This part ends the rotation of a robot's base axis if the control fails. The datum is that axis at floor level, and the part stands behind it, toward −x.

- A pin with a 40 mm buffer circles at 282 mm radius, its buffer reaching down to z = 269. It must be stopped at least 170° from straight ahead on either side.
- Peak drive torque pushes with 20 kN. A blow at full speed gives up to 62 kN, sideways, and must leave the part usable.
- It stands on a cast post centred at x = −231. The post ends in a tenon with round ends, 38 × 86 mm (long in y) and 14 mm high, topped at z = 213, with two M16 threads at y = ±24.
- The column turns above z = 305.
- A zero gauge is held on the rear by two M4 screws, at y = ±18, z = 278.

Build rate: 200 a year.

The pin circles 51 mm behind the post, so the part is a foot on the post with an upright behind it, milled from one block of C45.

The upright is 54 mm wide. Contact comes when the pin's centre is 27 + 20 = 47 mm off the middle: asin(47/282) = 9.6°, so the axis stops at 170.4°. It rises to z = 290, which gives the buffer 21 mm of face and leaves 15 mm under the column.

At 62 kN the force acts 39.5 mm above the foot. On a section 28 mm thick and 54 deep that is 62,000 × 39.5 / 13,600 = 180 MPa, below C45's yield.

The screws shouldn't take that blow in shear. A pocket 13 mm deep fits over the tenon and bears it, and its length resists the twist from the offset. Being 1 mm shallower than the tenon, it seats on the post's top. The two M16 screws clamp through 27 mm of steel.

The model, in CadQuery:

```python
"""Stop block."""

import cadquery as cq

M16_CLEAR = 17.5
M4, M4_PITCH = 4, 0.7

PEDESTAL_TOP = 208
SPIGOT = 5
POST_X = -231
POST_TOP = PEDESTAL_TOP + SPIGOT
TENON_D, TENON_Y, TENON_HEIGHT = 38, 24, 14  # the top of the post, in a pocket of the stop block
POST_SCREWS = [(POST_X, -TENON_Y), (POST_X, TENON_Y)]
STOP_REAR, STOP_FRONT, STOP_HALF, STOP_TOP, STOP_FOOT_TOP = -303, -275, 27, 290, 240
STOP_FOOT_Z = POST_TOP - TENON_HEIGHT + 1
STOP_FOOT = [(STOP_REAR, STOP_HALF), (STOP_FRONT, STOP_HALF + 14), (POST_X - 20, 55), (POST_X + 31, 55)]

foot = (
    cq.Workplane("XY", origin=(0, 0, STOP_FOOT_Z))
    .polyline(STOP_FOOT + [(x, -y) for x, y in reversed(STOP_FOOT)])
    .close()
    .extrude(STOP_FOOT_TOP - STOP_FOOT_Z)
    .edges("|Z and <X")
    .fillet(4)
    .edges("|Z and (<Y or >Y)")
    .fillet(20)
)

stop = (
    cq.Workplane("XY", origin=((STOP_REAR + STOP_FRONT) / 2, 0, STOP_FOOT_TOP))
    .rect(STOP_FRONT - STOP_REAR, 2 * STOP_HALF)
    .extrude(STOP_TOP - STOP_FOOT_TOP)
    .edges("|Z")
    .fillet(4)
)

# pocket for the post
pocket = (
    cq.Workplane("XY", origin=(POST_X, 0, STOP_FOOT_Z))
    .slot2D(2 * TENON_Y + TENON_D, TENON_D, 90)
    .extrude(POST_TOP - STOP_FOOT_Z)
)

# post screws
screws = (
    cq.Workplane("XY", origin=(0, 0, STOP_FOOT_TOP))
    .pushPoints(POST_SCREWS)
    .circle(M16_CLEAR / 2)
    .extrude(POST_TOP - STOP_FOOT_TOP)
)

# threads for the J1 zero gauge
tap = 10
depth = tap + 3 * M4_PITCH
r = M4 / 2
core = r - M4_PITCH / 2
thread = (
    cq.Workplane("XY", origin=(STOP_REAR, 18, STOP_TOP - 12))
    .polyline([(0, 0), (0, r), (tap, r), (tap, core), (depth, core), (depth + core * 0.36, 0)])
    .close()
    .revolve(360, (0, 0), (1, 0))
)

result = (
    foot.union(stop)
    .cut(pocket)
    .cut(screws)
    .cut(thread)
    .cut(thread.mirror("XZ"))
)
```
